- Left wheel's tyre for a 0.58 kg robot that is thrown and dropped 8 m (46 J) onto concrete. It cushions the landing, grips carpet and debris, and climbs sills.
- Datum: inner face of its metal hub disc, on the axle, outward positive, mm.
- Hub disc: 28 across, 3.5 thick, with eight 2.5 holes at 11.5 radius. The tyre must stay on it at 0.35 N m.
- A 15 mm shaft shoulder seats on the disc's inner face. An M5 nut, 8 across flats, sits outside and needs a socket; the stud ends at 6.8.
- Hull end: 38.1 across up to −9.35, then a 16 mm nose up to −1.65; two screw heads within 13.4 radius reach −6.85. The tyre turns clear of them all.
- Room: 130 across, from −18 to 18.15, where the robot reaches its full width of 193.
- Forward is clockwise, seen from outside.
- 1,000 a year.

The tyre is the robot's spring, so it is soft: TPU of 80 Shore A, injected round the hub disc. Plastic fills the disc's eight holes and wraps its rim, so the grip does not depend on adhesion.

A 76 mm ring with a 2.4 mm wall stands on eight spokes. The open pockets between them let the ring collapse in a fall. Outside it are eight paddles, 3.2 mm thick at the root and 1.3 mm at the tip, reaching 57 mm radius. They bend before the ring loads up. They hook clockwise, so a paddle coming down in front catches the top of a sill. That makes the tyre handed.

The outer face is a dome reaching about 18 mm. It stands 11 mm beyond the stud, so an end landing crushes plastic first: 46 J / 0.0113 m is about 4.1 kN mean. A 17.5 mm recess through the dome admits the socket. Inboard, a collar of 39.8 mm bore runs 0.85 mm clear of the hull.

The part in build123d (millimetres):

```python
"""Left tyre."""

import math
from build123d import *

WIDTH = 193
TYRE_X, RING_R, RING_WALL, RING_WIDTH, RING_EDGE = 62.5, 38, 2.4, 25.5, 0.8
DOME_TOP, DOME_CROWN = WIDTH / 2 - TYRE_X, 0.8
RECESS_R = 8.75
SPOKES, SPOKE_TIP_W, WINDOW_APEX_R, WINDOW_FILLET = 8, 5, 13, 0.6
PADDLE_TIP_R, PADDLE_TIP_W, PADDLE_KNEE, PADDLE_BEND_R, PADDLE_REACH = 57, 12, 48, 7.6, 12.6
PADDLE_ROOT_T, PADDLE_KNEE_T, PADDLE_TIP_T, PADDLE_BLEND, PADDLE_INSET = 3.2, 2, 1.3, 2, 1
COLLAR_R, COLLAR_WALL, COLLAR_DEPTH = 19.9, 2.1, 9
BEAD_R, BEAD_TOP, WEB_DEPTH, WEB_WALL = (26, 33.2), 3.5, 7.5, 2
CUP_R, CUP_MOUTH_R, MOUNT_COVER = 14, 9.5, 2  # the rubber's grip on the mount
CORING_R, CORING_D, CORING_TOP = 17.5, 4, 29.5  # the spokes' roots are cored from inboard
CAP_X = 65.5
CAP_NOSE = 11.2
BUSH_FLANGE_T = 1
END_PLAY = 0.15
THRUST_T = 0.5
SHAFT_X = CAP_X - BUSH_FLANGE_T - END_PLAY  # inner end of the journal
JOURNAL_L = CAP_X + CAP_NOSE + THRUST_T + END_PLAY - SHAFT_X
SHOULDER_T = 1
HEX_AT = JOURNAL_L + SHOULDER_T
MOUNT_X = SHAFT_X + HEX_AT
MOUNT_D = 28
MOUNT_T = 3.5
MOUNT_HOLE_D, MOUNT_HOLE_R = 2.5, 11.5
UP = (Align.CENTER, Align.CENTER, Align.MIN)


def polar(r, degrees):
    return r * math.cos(math.radians(degrees)), r * math.sin(math.radians(degrees))


def mount_body():
    """The mount without its bore: the room that it takes in the tyre."""
    with BuildPart() as body:
        Cylinder(MOUNT_D / 2, MOUNT_T, align=UP)
        with PolarLocations(MOUNT_HOLE_R, SPOKES):  # the urethane locks through these
            Cylinder(MOUNT_HOLE_D / 2, MOUNT_T, align=UP, mode=Mode.SUBTRACT)
    return body.part


MOUNT_AT = MOUNT_X - TYRE_X
RING_IN = RING_R - RING_WALL


def paddle_outline():
    """One paddle along +X, hooked toward +Y and blended into the ring."""
    root, knee = PADDLE_ROOT_T / 2, PADDLE_KNEE_T / 2
    back, inner_r = PADDLE_KNEE + PADDLE_BEND_R, PADDLE_BEND_R - PADDLE_TIP_T
    with BuildSketch() as outline:
        with BuildLine():
            Polyline((PADDLE_KNEE, knee), (RING_R - 1, root), (RING_R - 1, -root), (PADDLE_KNEE, -knee))
            RadiusArc((PADDLE_KNEE, -knee), (back, PADDLE_BEND_R - knee), -PADDLE_BEND_R)
            Polyline((back, PADDLE_BEND_R - knee), (back, PADDLE_REACH), (back - PADDLE_TIP_T, PADDLE_REACH), (back - PADDLE_TIP_T, inner_r + knee))
            RadiusArc((back - PADDLE_TIP_T, inner_r + knee), (PADDLE_KNEE, knee), inner_r)
        make_face()
        Circle(RING_R)
        fillet([v for v in outline.vertices() if abs(math.hypot(v.X, v.Y) - RING_R) < 0.01 and 0 < abs(v.Y) < PADDLE_ROOT_T and v.X > 0], PADDLE_BLEND)
        Circle(RING_R, mode=Mode.SUBTRACT)
    return outline.sketch


def crush_zones():
    """The eight pockets between the spokes, down to the web and the hub's cup."""
    collar, floor, cover = COLLAR_R + COLLAR_WALL, WEB_DEPTH + WEB_WALL, MOUNT_AT + MOUNT_T + MOUNT_COVER
    inner, outer, top = BEAD_R[0] + WEB_WALL, BEAD_R[1] - WEB_WALL, BEAD_TOP + WEB_WALL
    corner = 180 / SPOKES - math.degrees(SPOKE_TIP_W / 2 / RING_IN)
    with BuildSketch() as window:
        with BuildLine():
            Polyline(polar(RING_IN, -corner), (WINDOW_APEX_R, 0), polar(RING_IN, corner))
            ThreePointArc(polar(RING_IN, -corner), (RING_IN, 0), polar(RING_IN, corner))
        make_face()
        fillet(window.vertices(), WINDOW_FILLET)
    with BuildPart() as zones:
        with BuildSketch():
            with PolarLocations(0, SPOKES, start_angle=180 / SPOKES):
                add(window.sketch)
        extrude(amount=DOME_TOP + 1)
        with BuildSketch(Plane.XZ):
            Polygon((RING_R, floor), (RING_R, DOME_TOP + 2), (RECESS_R, DOME_TOP + 2), (RECESS_R, cover), (CUP_R + MOUNT_COVER + 0.5, cover), (collar, floor + 1.5), (collar, floor),
                    (inner, floor), (inner, top), (outer, top), (outer, floor), align=None)
        revolve(axis=Axis.Z, mode=Mode.INTERSECT)
    return zones.part


def tyre_body():
    """The right tyre on z = 0, solid where the mount lies; the spokes stand on X and Y, the paddles between them."""
    collar, recess = COLLAR_R + COLLAR_WALL, MOUNT_AT + MOUNT_T
    outline, zones = paddle_outline(), crush_zones()
    taper = ((RING_WIDTH - PADDLE_TIP_W) / 2 - PADDLE_INSET) / (PADDLE_TIP_R - RING_R)
    with BuildPart() as paddle:
        extrude(outline, amount=RING_WIDTH)
        with BuildSketch(Plane.XZ):
            first, last = RING_R - 0.6, PADDLE_TIP_R + 1
            side = lambda r: PADDLE_INSET + (r - RING_R) * taper
            Polygon((first, side(first)), (last, side(last)), (last, RING_WIDTH - side(last)), (first, RING_WIDTH - side(first)), align=None)
        revolve(axis=Axis.Z, mode=Mode.INTERSECT)
    with BuildPart() as tyre:
        with BuildSketch(Plane.XZ) as section:
            with BuildLine():
                Polyline((RECESS_R, DOME_TOP), (RECESS_R, recess), (0, recess), (0, MOUNT_AT), (CUP_MOUTH_R, MOUNT_AT), (CUP_MOUTH_R, MOUNT_AT - MOUNT_COVER),
                         (CUP_R, MOUNT_AT - MOUNT_COVER), (COLLAR_R, COLLAR_DEPTH), (COLLAR_R, 0), (collar, 0), (collar, WEB_DEPTH), (BEAD_R[0], WEB_DEPTH), (BEAD_R[0], BEAD_TOP),
                         (BEAD_R[1], BEAD_TOP), (BEAD_R[1], WEB_DEPTH), (RING_IN, WEB_DEPTH), (RING_IN, 0), (RING_R, 0), (RING_R, RING_WIDTH))
                SagittaArc((RECESS_R, DOME_TOP), (RING_R, RING_WIDTH), DOME_CROWN)
            make_face()
            fillet([v for v in section.vertices() if v.X < RING_R - 1 and (v.Y < WEB_DEPTH + 0.1 or v.Y > DOME_TOP - 0.1)], 0.7)
            fillet(section.vertices().group_by(Axis.X)[-1], RING_EDGE)
        revolve(axis=Axis.Z)
        add(zones, mode=Mode.SUBTRACT)
        with Locations((0, 0, COLLAR_DEPTH)), PolarLocations(CORING_R, SPOKES):
            Cone(CORING_D / 2, CORING_D / 2 - 0.3, CORING_TOP - COLLAR_DEPTH, align=UP, mode=Mode.SUBTRACT)
        with PolarLocations(0, SPOKES, start_angle=180 / SPOKES):
            add(paddle.part)
    return tyre.part


def make_right_tyre():
    """Urethane, 80 Shore A, moulded over its mount, whose seat is the origin."""
    body, mount = tyre_body(), mount_body()
    with BuildPart() as tyre:
        with Locations((0, 0, -MOUNT_AT)):
            add(body)
        add(mount, mode=Mode.SUBTRACT)
    return tyre.part


right = make_right_tyre()
with BuildPart() as tyre:
    add(mirror(right, Plane.XZ, mode=Mode.PRIVATE))

result = tyre.part
```
